Under the 4.76 mm aluminium deck of a small tracked vehicle, a stiffener must carry the load of a camera mast out to two deck posts, 19 mm in diameter, at x ±195 from the middle. Two fore-and-aft beams under the same deck end just short of one of its faces at x ±29; a sideways jolt of the mast pulls up with 1.5 kN at one and pushes down with 1.5 kN at the other, and the mast must stay stiff because the tracks shake it at 13 Hz. At one of the two places a motor 60 mm across stands with its axis 40 mm from the stiffener's middle plane and reaches to 29 mm below the deck. The yearly need is 80.

Stiffness comes from depth, so the rib is a 9.53 mm plate of 6061 standing on edge, cut by laser and drilled. It is 368 mm long and stops 1.5 mm short of each post.

The jolt puts 1,500 × 58 / 390 = 223 N on each post, and so 37 N m at x = 29. The rib is 38 mm deep there, which gives about 24 MPa through the threaded hole. Toward the posts the moment falls, so the depth tapers to 18 mm.

Half the plate's thickness is 4.8 mm, which passes the motor with about 5 mm to spare. Six M4 threads, 14 mm deep, enter the top edge at x ±29, ±110 and ±176. The inner pair sits where the beams bring in their load, and the outer pair near the posts.

The model, in CadQuery:

```python
"""Cross rib. x across, y up from the deck's underside"""

import cadquery as cq

PLATE = 9.53

POST_X = 195
POST_D = 19.05
DECK_RIB = 38
LONG_RIB_X = 29
CROSS_RIB_SCREWS = [s * x for s in (-1, 1) for x in (LONG_RIB_X, 110, 176)]

end = POST_X - POST_D / 2 - 1.5
half = [(end, 0), (end, -18), (2 * LONG_RIB_X, -DECK_RIB)]
part = (
    cq.Workplane("XY")
    .polyline(half + [(-x, y) for x, y in half[::-1]])
    .close()
    .extrude(PLATE / 2, both=True)
    .edges("|Z and (not >Y) and (not <Y)")
    .fillet(4)
    .edges("|Z and <Y")
    .fillet(20)
)

# Plain holes; one at a metric thread's diameter is tapped.
holes = (
    cq.Workplane("XZ")
    .pushPoints([(x, 0) for x in CROSS_RIB_SCREWS])
    .circle(4 / 2)
    .extrude(14)
)

result = part.cut(holes)
```
